Every pivot pin in a robot hand's fingers and thumb is closed by a nut: 13 a hand, 13,000 a year. The nut drops into a hexagon pocket in a plastic shell, 4.15 mm across flats, which has to stop it turning while the pin is driven from the other side. Below the pocket's floor the hole is 3.3 mm in diameter. The pin's 2.47 mm shank ends 0.9 mm below the floor, and an M2 thread goes on from there for 2.35 mm; its first 0.9 mm is run-out. However hard the pin is tightened, up to 0.1 N m, the shell and the joint must not be squeezed. It must unscrew for repair. Indoors, greased joints.

A plain nut would pull against the pocket's floor and pinch the shell. This one has a collar, 3.2 mm in diameter and 1.05 mm long, that passes through the floor and seats on the end of the pin's shank. Once it is seated, the clamp force stays between nut and pin. At 0.1 N m it is roughly 250 N, on a ring of 1.3 mm², or about 190 MPa.

The collar is longer than the shank's end is deep. At just that depth, 0.9 mm, it would not surely keep the shell free: with a shell a few hundredths too thick the hexagon would land on the pocket's floor first and squeeze it. At 1.05 mm there is a gap of 0.15 mm under the hexagon, and the nut, 2.35 mm long, ends level with the pin's tip.

The hexagon is 4 mm across flats and 1.3 mm high. The first 1 mm of the bore, from the collar's end, is opened to 2.1 mm to clear the thread's run-out, which leaves 1.35 mm of M2 thread, enough for this torque.

At 13,000 a year it is turned from 4 mm hexagon bar, so the flats need no cutting. Free-cutting steel suits the fine thread, and nickel plating keeps off rust.

CAD program (CadQuery, mm):

```python
"""Pivot nut. Its collar passes through the shell to tighten on the pin's shoulder, and keeps the clamp force off the joint.

z = 0 is the hexagon's outer face, and z points into the shell; the pocket's floor is 0.15 beyond z = NUT_H.
"""

import math

import cadquery as cq

NUT_AF = 4
NUT_H = 1.3
NUT_COLLAR_D = 3.2
NUT_COLLAR_L = 1.05  # the pin's shoulder lies 0.9 below the pocket's floor; the rest is the gap under the hexagon
NUT_MOUTH = (2.1, 1)

result = (
    cq.Workplane("XY")
    .polygon(6, NUT_AF / math.cos(math.pi / 6))
    .extrude(NUT_H)
    .faces(">Z")
    .workplane()
    .circle(NUT_COLLAR_D / 2)
    .extrude(NUT_COLLAR_L)
    .faces(">Z")
    .workplane()
    .cboreHole(2, NUT_MOUTH[0], NUT_MOUTH[1])  # clears the run-out of the pin's thread
)
```
